Just ahead of an aileron, a drone's wing needs a wall between its upper and lower skins, so that the skins' cut edges hold their height under about 30 N of air load from the hinge. In the wing's own axes (x aft from the leading edge, y from the aircraft's centre, z from the chord line) the wall's aft face may come no further than x 233.5, where the skins' inner faces are at z -5.2 and 18.9. It fits between two ribs whose faces are at y 1,168 and 1,652; two more ribs, 4 mm thick and centred on y 1,320 and 1,490, end against its front at x 230.5 and have tenons 10 mm high about z 6.9. Left and right wings both need one, 120 a year in all, and the wall can be seen through the aileron's gap.

A light load spread over 484 mm needs little material, but the wall must take glue along its upper and lower edges. Plywood of 3 mm does that and is laser-cut to a plain rectangle, 23.9 mm high. The height is set at the aft face, where the skins are closest; glue fills the up to half a millimetre that opens at the front.

Two mortises of 4.1 x 10.1 mm receive the ribs' tenons. They set both ribs at their stations and in line with each other, so no jig is needed there. The tenons end flush with the aft face and stay out of the aileron's way.

Both faces are alike, so the same piece turned round, front to back, fits the other wing. It is painted, as it faces the open gap.

CAD program (CadQuery, mm):

```python
"""Aileron web, in the wing's axes, but with x from its own front face, which stands at x 230.5 in the wing."""

import math
import cadquery as cq

BOND = 0.05
PLY = 4
CHORD, EDGE, SKIN = 345, 1.1, 1.0
TAPER_Y = 1725
WING_FLANKS = {1: [(8, 52), (40, 26), (130, 12), (340, 0), (400, -9.6)], -1: [(8, 26), (38, 10), (235, -2.6)]}
TIP_FLANKS = {1: [(4, 35), (35, 13), (240, 5.5), (740, 0), (780, -4.8)], -1: [(4, 15), (40, 3), (600, -0.9)]}
OUTER_RIBS_Y = (1320, 1490)
TENON = 10
AILERON_Y, HINGE_X, HINGE_GAP, END_GAP = (1170, 1650), 235, 1, 2
WEB_THICK = 3


def sin(a):
    return math.sin(math.radians(a))


def cos(a):
    return math.cos(math.radians(a))


def flank(arcs, k, chord, edge, wall, end):
    """One side of a section, wall inside its face, as runs of (x, height) from the nose to x = end."""
    x, z, heading, runs = 0, 0, 90, []
    for size, to in arcs:
        r = size * k
        if to == heading:
            runs.append([(x + s * cos(to) + wall * sin(to), z + s * sin(to) - wall * cos(to)) for s in (0, r)])
            x, z = x + r * cos(to), z + r * sin(to)
            continue
        cx, cz = x + r * sin(heading), z - r * cos(heading)
        runs.append([(cx - (r - wall) * sin(a), cz + (r - wall) * cos(a)) for a in (heading, (heading + to) / 2, to)])
        x, z, heading = cx - r * sin(to), cz + r * cos(to), to
    start, slope = runs[-1][-1], (edge - z) / (chord - x)
    return runs + [[start, (end, start[1] + (end - start[0]) * slope)]]


def wing_flank(y, side, wall=0.0, end=CHORD):
    arcs = (WING_FLANKS if y <= TAPER_Y else TIP_FLANKS)[side]
    return [[(x, y, side * z) for x, z in run] for run in flank(arcs, 1, CHORD, EDGE, wall, end)]


BAY_RIBS_Y = (AILERON_Y[0] - END_GAP - PLY / 2, AILERON_Y[1] + END_GAP + PLY / 2)
AILERON_SPAN = (BAY_RIBS_Y[0] + PLY / 2 + BOND, BAY_RIBS_Y[1] - PLY / 2 - BOND)


def between_skins(x):
    """Heights of the lower and the upper glue line, behind the spar."""
    return [wing_flank(0, side, SKIN + BOND, x)[-1][-1][2] for side in (-1, 1)]


WEB_X = HINGE_X - HINGE_GAP - 0.5 - WEB_THICK
WEB_Z = between_skins(WEB_X + WEB_THICK)
RIB_TENON = (sum(WEB_Z) / 2, WEB_THICK)
span = AILERON_SPAN
ribs = [(y, PLY) for y in OUTER_RIBS_Y]

plate = (
    cq.Workplane("XY")
    .box(WEB_THICK, span[1] - span[0], WEB_Z[1] - WEB_Z[0], centered=False)
    .translate((0, span[0], WEB_Z[0]))
)
for y, thick in ribs:
    plate = plate.cut(
        cq.Workplane("XY", origin=(0, y, RIB_TENON[0])).box(2 * WEB_THICK, thick + 2 * BOND, TENON + 2 * BOND)
    )

result = plate
```
